A brush motor hangs outside the end of a crawler's brush hood, in line with the brush, and needs a support. From the brush's axis at the hood's end face, two M3 holes in that face lie 24 mm up and 10.5 mm either side; the motor's clamp has a flat foot of 29 x 37 mm, facing up at 14 mm above the axis, centred 32 mm outboard, with M3 holes 8 mm along and 15 mm across from its centre. The motor and clamp weigh little over 100 g and twist with 0.35 N m when the brush jams, but a hand may lean on the outer end with 50 N. The tracks' outer edge is 56 mm outboard; the motor's two leads, 1.6 mm each, must be tied down on the way, outdoors, on 30 machines a year.

The hand is the worst load, not the motor: 50 N at 49 mm is 2,450 N mm. The piece tips about its lower edge, 10 mm below the two screws, so they share 245 N.

A bare shelf would bend at its root. This one, 3 mm thick, 49 long and 44 wide, has a 3 mm gusset along each side, which rises towards the hood to a back plate 31.5 mm above the axis. The clamp bolts up against the shelf's underside, and its nuts lie on top in the 38 mm between the gussets. Two screws on a diagonal hold the foot, spread along and across against the motor's twist. A small channel in one gusset takes a cable tie, so that a tug on the leads doesn't reach the solder tags.

Printed in ASA on the shelf's underside, the gussets and the back plate grow straight up.

The model, in build123d:

```python
"""Outrigger. Origin on the brush's axis, in the face that lies on the hood's end."""

from build123d import *

LEFT, RIGHT = SIDES = (-1, 1)
UP = (Align.CENTER, Align.CENTER, Align.MIN)
M3_CLEAR = 3.4
MOTOR_RISE = 14  # a motor's axis over the foot of its clamp
GEARHEAD_L = 20.5
CLAMP_L = 29
CLAMP_BACK = GEARHEAD_L + CLAMP_L / 2  # its middle behind the gearhead's face; the gearhead's shoulder stops on it
FOOT_X = 8
FOOT_Y = 15
BRUSH_Y, BRUSH_D = 144.5, 57
BRUSH_Z = BRUSH_D / 2
HOOD_X = 26
HOOD_L = 180
HOOD_LEFT = HOOD_X - HOOD_L / 2
OUTRIGGER_L, OUTRIGGER_W, OUTRIGGER_T, OUTRIGGER_TOP = 49, 44, 3, 31.5
OUTRIGGER_SCREW_Y, OUTRIGGER_SCREW_Z = 10.5, 24
BRUSH_MOTOR_X = -61
BRUSH_CLAMP_X = BRUSH_MOTOR_X - CLAMP_BACK
SHELF_SCREWS = [(FOOT_X, FOOT_Y), (-FOOT_X, -FOOT_Y)]
TIE_W = 2.5
TIE_T = 1
WIRE_D = 1.6
TIE_ROOM = (TIE_T + 0.6, TIE_W + 1)
OUTRIGGER_TIE = (2 * WIRE_D, OUTRIGGER_T, WIRE_D)
OUTRIGGER_TIE_AT = (-94, 49)
ON_OUTRIGGER = Plane((OUTRIGGER_TIE_AT[0], BRUSH_Y - OUTRIGGER_W / 2, OUTRIGGER_TIE_AT[1]), (0, 0, -1), (0, 1, 0)).location


def tie_way(width, bar, _):
    """To be cut away: the channel in which a tie goes round its bar."""
    with BuildPart() as way:
        Box(width + 2 * TIE_ROOM[0], TIE_ROOM[1], bar + TIE_ROOM[0], align=UP)
        Box(width, TIE_ROOM[1], bar, align=UP, mode=Mode.SUBTRACT)
    return way.part


shelf, way = MOTOR_RISE + OUTRIGGER_T, tie_way(*OUTRIGGER_TIE)
with BuildPart() as outrigger:
    with BuildSketch(Plane.XZ):
        Polygon((0, MOTOR_RISE), (0, OUTRIGGER_TOP), (-OUTRIGGER_T, OUTRIGGER_TOP), (-OUTRIGGER_L, shelf), (-OUTRIGGER_L, MOTOR_RISE), align=None)
    extrude(amount=OUTRIGGER_W / 2, both=True)
    with Locations((-OUTRIGGER_T, 0, shelf)):
        Box(OUTRIGGER_L, OUTRIGGER_W - 2 * OUTRIGGER_T, OUTRIGGER_TOP, align=(Align.MAX, Align.CENTER, Align.MIN), mode=Mode.SUBTRACT)
    with Locations(*[(BRUSH_CLAMP_X - HOOD_LEFT + x, y, MOTOR_RISE) for x, y in SHELF_SCREWS]):
        Cylinder(M3_CLEAR / 2, OUTRIGGER_T, align=UP, mode=Mode.SUBTRACT)
    with Locations(*[(0, s * OUTRIGGER_SCREW_Y, OUTRIGGER_SCREW_Z) for s in SIDES]):
        Cylinder(M3_CLEAR / 2, 2 * OUTRIGGER_T, rotation=(0, 90, 0), mode=Mode.SUBTRACT)
    with Locations(Pos(-HOOD_LEFT, -BRUSH_Y, -BRUSH_Z) * ON_OUTRIGGER):
        add(way, mode=Mode.SUBTRACT)

result = outrigger.part
```
